The drawbar pulls tool holders into a grinder's spindle, turns with it, and slides 11 mm forward to release them. It goes in from the front through a 40.16 mm opening.

The datum is the spindle's stop shoulder: 40 mm bore ahead, 36 mm hole through. A bought gripper with an M20x1.5 stud, 16 mm long, seats 9 mm ahead of it. Behind it sit disc springs, 30.5 mm inside, from 4 to 94 mm. They press on a 22 mm long M20x1.5 nut, recessed in front 31 mm wide and 3 mm deep, with a 10 mm locking nut behind it; the nut needs 2 mm of setting. A switch cam, bore 15 mm, sits at 157 to 176 mm. A bush, bore 15 mm, guides the tail at 177 to 186 mm, and an air chamber follows to 197 mm.

Pull is 15 kN, over 700,000 changes. Cleaning air must pass through to the gripper; coolant must not reach the springs. 300 a year.

Discs slide on this bar at every tool change, so it needs a hard skin over a tough core: 16MnCr5, turned, case-hardened with both threads masked, then ground on head, stem and tail.

The head is 39.95 mm, which passes the opening and fits the spindle's bore. It carries an O-ring against coolant, and its rear face is the stop. The 30 mm stem guides every disc with 0.5 mm of play. It ends 1 mm past the springs, so the nut can be set over it.

Air flows through the whole length, in a bore drilled from both ends: 10 mm from the front and 8 mm in the thinner tail. The weakest section is the thread's relief, 17.6 mm round the 10 mm bore. Its 165 mm² carries 15 kN at 91 MPa.

The tail is 14.95 mm for the bush and ends 1 mm short of the chamber's rear wall. Two flats, 13 mm across, take a spanner and the cam's set screw.

The model, in build123d:

```python
"""Drawbar: z = 0 at its front face, where the gripper seats, and z points to the rear; the spindle's stop shoulder lies at z = 9.

The y stations count rearward from the front face of the grinder head's housing; the drawbar's front face is at y = 120.
"""

import math
from collections import namedtuple
from dataclasses import dataclass
from build123d import *

Thread = namedtuple("Thread", "name d pitch core clear")
M20F = Thread("M20x1.5", 20, 1.5, 18.5, 21)
carbide_point = 140
run_out = 2  # pitches drilled below a blind thread
running = 0.05
gland_w = 4
gland_depth = 2.5
FRONT, REAR = -1, 1
Groove = namedtuple("Groove", "mouth floor z w")  # from one diameter to another, from z rearward


@dataclass(frozen=True)
class Holes:
    """Like holes. Each place lies at a mouth, with its z out of the metal; with a thread, depth is the thread's."""
    places: list
    d: float
    depth: float
    thread: Thread = None
    sink: tuple = None
    through: bool = False
    reamed: bool = False
    point: float = carbide_point

    @property
    def drilled(self):
        return self.depth + (0 if self.through else run_out * self.thread.pitch if self.thread else 0.6 * self.reamed)

    @property
    def tip(self):
        return self.d / 2 * math.tan(math.radians(90 - self.point / 2))


def tapped(places, thread, depth, **more):
    return Holes(places, thread.core, depth, thread, **more)


def facing(point, way):
    return Location(Plane(origin=point, z_dir=way))


def o_ring_groove(d, z, inside=False):
    return Groove(d, d + (2 if inside else -2) * gland_depth, z, gland_w)


def steps(*lands):
    """A stepped outline from lands (diameter, from z, to z, chamfer in front, chamfer behind), front to rear."""
    return [point for d, z0, z1, c0, c1 in lands for point in ((d, z0, c0), (d, z1, c1))]


def chamfered(outside, inside):
    """The corners (diameter, z) of a turned piece's half section, with its chamfers cut."""
    ring, corners = outside + inside[::-1], []
    for before, (d, z, c), after in zip([ring[-1], *ring], ring, [*ring[1:], ring[0]]):
        for other in (before, after) if c else ():
            part = c / math.hypot((other[0] - d) / 2, other[1] - z)
            corners.append((d + (other[0] - d) * part, z + (other[1] - z) * part))
        if not c and (d, z) not in corners:
            corners.append((d, z))
    return corners


def half_section(outside, inside):
    with BuildSketch(Plane.XZ) as section:
        Polygon(*[(d / 2, z) for d, z in chamfered(outside, inside)][::-1], align=None)
    return section.sketch


def ring_section(outer, inner, z0, z1, c=0):
    return half_section(steps((outer, z0, z1, c, c)), steps((inner, z0, z1, c * bool(inner), c * bool(inner))))


def recess(*grooves):
    for g in grooves:
        revolve(ring_section(max(g.mouth, g.floor), min(g.mouth, g.floor), g.z, g.z + g.w), Axis.Z, mode=Mode.SUBTRACT)


def drill(*patterns):
    for holes in patterns:
        lands = [holes.sink] if holes.sink else []
        lands += [(holes.thread.d, holes.depth)] if holes.thread else []
        lands += [(holes.d, holes.drilled)] if not (holes.thread and holes.through) else []
        tops = [0, *(depth for _, depth in lands)]
        wall = steps(*[(d, -depth, -top, 0, 0) for (d, depth), top in zip(lands, tops)][::-1])
        tool = Solid.revolve(half_section(wall, steps((0, -holes.drilled - (0 if holes.through else holes.tip), 0, 0, 0))).face(), 360, Axis.Z)
        with Locations(*holes.places):
            add(tool, mode=Mode.SUBTRACT)


housing_l = 166
plate_t, barrel_t = 15, 30
cylinder_l = 43
cap_t = 12
stub_l = 63
disc_bore = 30.5
stack_fitted = 90
bush_bore = 15
y_barrel = housing_l + plate_t
y_cap = y_barrel + barrel_t + cylinder_l
y_end = y_cap + cap_t + stub_l
y_drawbar = 120
y_stop = 129
y_spring = 133
y_cam = 286.5
y_spring_nut = y_spring + stack_fitted
gripper_d = 40
stem_d, air_bore, tail_bore = disc_bore - 0.5, 10, 8  # the stem guides all discs; its bore carries the air that cleans the taper
nut_recess_l = 3
nut_setting = 2
thread_l = 34
gripper_thread_l = 16
y_air_room = y_end - 3
z_stop, z_thread = y_stop - y_drawbar, y_spring_nut + nut_recess_l - nut_setting - y_drawbar
drawbar_l = y_air_room - 1 - y_drawbar
drawbar_outside = steps((gripper_d - running, 0, z_stop, 1, 0.3), (stem_d, z_stop, z_thread, 0, 1), (M20F.d, z_thread, z_thread + thread_l, 0, 0.9),
                        (bush_bore - running, z_thread + thread_l, drawbar_l, 0, 0.6))
drawbar_inside = steps((0, 0, drawbar_l, 0, 0))
drawbar_gland = o_ring_groove(gripper_d, (z_stop - gland_w) / 2)  # keeps coolant out of the springs
drawbar_relief = Groove(M20F.d, 17.6, z_thread, 3)
gripper_tap = tapped([facing((0, 0, 0), (0, 0, FRONT))], M20F, gripper_thread_l + 4)
drawbar_way = Holes(gripper_tap.places, air_bore, 114)
tail_way = Holes([facing((0, 0, drawbar_l), (0, 0, REAR))], tail_bore, drawbar_l - drawbar_way.depth)
tail_flats, tail_flats_l = 13, 12  # for a spanner, and for the cam's set screw
z_tail_flats = y_cam + tail_flats_l / 2 - y_drawbar

with BuildPart() as drawbar:
    revolve(half_section(drawbar_outside, drawbar_inside), Axis.Z)
    recess(drawbar_gland, drawbar_relief)
    drill(gripper_tap, drawbar_way, tail_way)
    with Locations((0, 0, z_tail_flats)), PolarLocations(tail_flats / 2, 2):
        Box(bush_bore, bush_bore, tail_flats_l, align=(Align.MIN, Align.CENTER, Align.CENTER), mode=Mode.SUBTRACT)

result = drawbar.part
```
